- Left wall of a benchtop robot's base, 525 mm long, 112 high. Datum: front lower outer corner; y back, z up, "in" toward the middle.
- Deck, 12 thick, top flush at z 112, edge 18.5 in. M5 from below, 39 in, at y 10, 80, 150, 220, 290, 360, 424, 505.
- Cross members under the deck at y 10, 220, 424 end 32.5 in; out to 46.5 in they leave 5 mm under the deck.
- Bridge column on the outer face: M6 at y 411 and 481, z 23 and 100; 4 mm dowels at y 398 and 488, z 6.5. It is pushed sideways by up to 300 N at z 408.
- Floor, 2 thick, flush below, edge 6.5 in: M4 at y 70, 262, 455; M8 feet at y 25, 500, 200 N each; all 22 in.
- Rear panel: M4 at 16 in, z 46, and 22 in, z 95.
- Cables pass at y 450, z 70, in a 26 mm hole.
- Dry workshop; 300 a year.

Nearly every interface runs along the length or sits in one plane, so an extruded 6063-T6 profile provides them, and 300 lengths a year justify the die. It is sawn, drilled and anodised.

The section is a 32 mm wide hollow box with 4 mm side walls and a web 46 mm up. A 5 mm ledge reaches 46 mm in and carries the deck; it fits the gap that the cross members leave. The sole is 9 mm thick, which gives the M8 feet 9 mm of thread and surrounds the 4 mm dowel holes.

Two T-slots take the column's M6 nuts, so only the dowels need an exact place. The column's push puts 300 x (408 - 23) / (100 - 23) = 1,500 N on the two upper nuts, behind lips 3 mm thick. Open screw ports in the profile are tapped at the rear for the panel. The cable hole passes through both walls, between the web and the upper slot.

CAD program (build123d, mm):

```python
"""Left side."""

from collections import namedtuple
from build123d import *

X, Y, Z = Vector(1, 0, 0), Vector(0, 1, 0), Vector(0, 0, 1)
CUT = Mode.SUBTRACT
PITCH = {3: 0.5, 4: 0.7, 5: 0.8, 6: 1, 8: 1.25}  # ISO metric coarse
CORE = {3: 2.5, 4: 3.3, 5: 4.2, 6: 5, 8: 6.8}
CLEAR = {3: 3.4, 4: 4.5, 5: 5.5, 6: 6.6, 8: 9}
COUNTERBORE = {3: 6, 4: 8, 5: 10, 6: 12}
LEAD_IN = 0.4  # chamfer at the mouth of a seat
COUNTERSINK = 2.24  # ISO 10642 head, in thread diameters
Holes = namedtuple("Holes", "kind size at into depth sink mouth", defaults=[0, 0])
Pocket = namedtuple("Pocket", "at into along length width radius depth through mouth", defaults=[False, 0])


def grid(xs, ys, zs):
    xs, ys, zs = (v if isinstance(v, (list, tuple)) else [v] for v in (xs, ys, zs))
    return [(x, y, z) for x in xs for y in ys for z in zs]


def pair(half, middle=0):
    return [middle - half, middle + half]


def row(count, step, middle=0):
    return [middle + (k - (count - 1) / 2) * step for k in range(count)]


DOWEL_D = 4
DOWEL_DEPTH = 13
BASE_W, BASE_L, BASE_H, FOOT_H = 600, 525, 112, 20
COLUMN_Y = 386
SIDE_W, SIDE_LIP, SIDE_LEDGE, LEDGE_T, SIDE_WALL, SIDE_SOLE = 32, 13, 46, 5, 4, 11
SIDE_SLOTS, SIDE_RIBS = (23, 100), row(21, 3, 61.5)
SLOT_W, SLOT_LIP, SLOT_DEEP, SLOT_ROOM = 6.2, 3, 9.2, 11.4  # T-slot 6
SIDE_PORTS = [(-16, 46, 90), (-22, 95, 270)]
COLUMN_PIN_Y, COLUMN_PIN_Z = [12, 102], 6.5  # two dowels set each column on its side
DECK_T = 12
LEDGE_Z = BASE_H - DECK_T
FLOOR_T = 2
DECK_SCREW_X, DECK_SCREW_Y, MEMBER_Y = 261, [80, 150, 290, 360, 505], [10, 220, 424]
FOOT_X, FOOT_Y, FLOOR_SCREW_Y = 278, [25, 500], [70, 262, 455]
DUCT_D, DUCT_Y, DUCT_Z = 26, 450, 70  # way of the cables from the base into the left column
CLIP_T = 2
CLIP_Y = row(3, 120, 240)
MAINS_Z = 74
CLIP_SCREW = Holes("clear", 3, [(19, 0, CLIP_T)], -Z, CLIP_T)
SIDE_EARTHS = {name: Holes("tapped", 4, [(-SIDE_W, y, 82)], X, SIDE_WALL)
               for name, y in zip(("to console", "to floor", "to deck", "to tray", "side"), [45, *row(4, 20, 475)])}


def side_dowels(hand):
    return Holes("dowel", DOWEL_D, grid(0, [COLUMN_Y + y for y in COLUMN_PIN_Y], COLUMN_PIN_Z), X * -hand, DOWEL_DEPTH)


def side_cuts(hand):
    """hand: 1 for the right side, -1 for the left, which passes the cables."""
    duct = [Pocket([(0, DUCT_Y, DUCT_Z)], X, Y, DUCT_D, DUCT_D, DUCT_D / 2, SIDE_W, True)] if hand < 0 else []
    sole = hand * (FOOT_X - BASE_W / 2)
    return [Holes("clear", 5, grid(hand * (DECK_SCREW_X - BASE_W / 2), DECK_SCREW_Y + MEMBER_Y, LEDGE_Z), -Z, LEDGE_T),
            Holes("tapped", 8, grid(sole, FOOT_Y, FLOOR_T), Z, SIDE_SOLE - FLOOR_T),
            Holes("tapped", 4, grid(sole, FLOOR_SCREW_Y, FLOOR_T), Z, SIDE_SOLE - FLOOR_T), *duct]


def span(xs, ys, mode=Mode.ADD):
    with Locations((sum(xs) / 2, sum(ys) / 2)):
        Rectangle(abs(xs[1] - xs[0]), abs(ys[1] - ys[0]), mode=mode)


def outline(points, mode=Mode.ADD):
    Polygon(*points, align=None, mode=mode)


def rod(d, z0, z1, mode=Mode.ADD):
    with Locations((0, 0, (z0 + z1) / 2)):
        Cylinder(d / 2, abs(z1 - z0), mode=mode)


def facing(point, way):
    """A place whose z points that way."""
    return Plane(origin=point, z_dir=way).location


def screw_ports(ports, size):
    """Open screw ports of an extrusion, at the tap's core size."""
    with Locations(*[Location((x, y), turn) for x, y, turn in ports]):
        Circle(size + 0.3)
        Circle(CORE[size] / 2, mode=CUT)
        span((0, size + 1), pair(0.2 * size), CUT)


def hole_d(holes):
    return CLEAR[holes.size] if holes.kind in ("clear", "sunk") else holes.size


def rounded(length, width, radius):
    if 2 * radius < width:
        RectangleRounded(length, width, radius)
    elif length > width:
        SlotOverall(length, width)
    else:
        Circle(radius)


def machine(cuts):
    """Takes holes and pockets out of the piece that is being built."""
    for cut in cuts:
        if isinstance(cut, Pocket):
            with BuildSketch(*[Plane(p, cut.along, cut.into) for p in cut.at]) as sketch:
                rounded(cut.length, cut.width, cut.radius)
            extrude(sketch.sketch, cut.depth, dir=cut.into, mode=CUT)
            if cut.mouth:
                chamfer(edges(Select.LAST).group_by(Axis((0, 0, 0), cut.into))[0], cut.mouth)
            continue
        with Locations(*[facing(p, cut.into) for p in cut.at]):
            rod(hole_d(cut), 0, cut.depth, CUT)
            if cut.kind == "blind":
                rod(CORE[cut.size], 0, cut.depth + 2 * PITCH[cut.size], CUT)
            if cut.kind == "sunk":
                head = COUNTERSINK * cut.size / 2
                Cone(head, 0, head, align=(Align.CENTER, Align.CENTER, Align.MIN), mode=CUT)
            if cut.kind == "dowel":
                with Locations((0, 0, cut.depth)):
                    Cone(cut.size / 2, 0, 0.3 * cut.size, align=(Align.CENTER, Align.CENTER, Align.MIN), mode=CUT)
            if cut.kind in ("reamed", "dowel"):
                Cone(cut.size / 2 + LEAD_IN, cut.size / 2 - LEAD_IN, 2 * LEAD_IN, align=(Align.CENTER, Align.CENTER, Align.MIN), mode=CUT)
            if cut.sink:
                rod(COUNTERBORE[cut.size], 0, cut.sink, CUT)
            if cut.mouth:
                rim = COUNTERBORE[cut.size] / 2
                Cone(rim + cut.mouth, rim - cut.mouth, 2 * cut.mouth, align=(Align.CENTER, Align.CENTER, Align.MIN), mode=CUT)


def side_section(hand):
    under, boss, inner = LEDGE_Z - LEDGE_T, SLOT_DEEP + 3.3, SIDE_WALL - SIDE_W
    with BuildSketch() as section:
        outline([(0, 0), (0, BASE_H), (-SIDE_LIP, BASE_H), (-SIDE_LIP, LEDGE_Z), (-SIDE_LEDGE, LEDGE_Z),
                 (-SIDE_LEDGE, under), (-SIDE_W, under), (-SIDE_W, FLOOR_T), (-6, FLOOR_T), (-6, 0)])
        fillet(section.vertices().group_by(Axis.X)[-1], 1)
        span((inner, -SIDE_WALL), (SIDE_SOLE, under), CUT)
        span((inner, -SIDE_WALL), pair(SIDE_WALL / 2, SIDE_PORTS[0][1]))
        for z in SIDE_SLOTS:
            span((-boss, -1), pair(9, z))
            span((-SLOT_DEEP, -SLOT_LIP), pair(SLOT_ROOM / 2, z), CUT)
            span((-SLOT_LIP, 0), pair(SLOT_W / 2, z), CUT)
        with Locations(*[(0, z) for z in SIDE_RIBS]):
            Rectangle(1.1, 1.1, rotation=45, mode=CUT)
        screw_ports(SIDE_PORTS, 4)
        if hand < 0:
            mirror(about=Plane.YZ, mode=Mode.REPLACE)
    return section.sketch


def side_taps(hand):
    mains = [*SIDE_EARTHS.values(), Holes("tapped", 3, grid(-SIDE_W, CLIP_Y, MAINS_Z - FOOT_H + CLIP_SCREW.at[0][0]), X, SIDE_WALL)]
    return [Holes("port", 4, [(hand * x, BASE_L, z) for x, z, _ in SIDE_PORTS], -Y, 10), side_dowels(hand)] + mains * (hand > 0)


hand = -1

with BuildPart() as side:
    with BuildSketch(Plane.XZ):
        add(side_section(hand))
    extrude(amount=-BASE_L)
    machine(side_cuts(hand) + side_taps(hand))

result = side.part
```
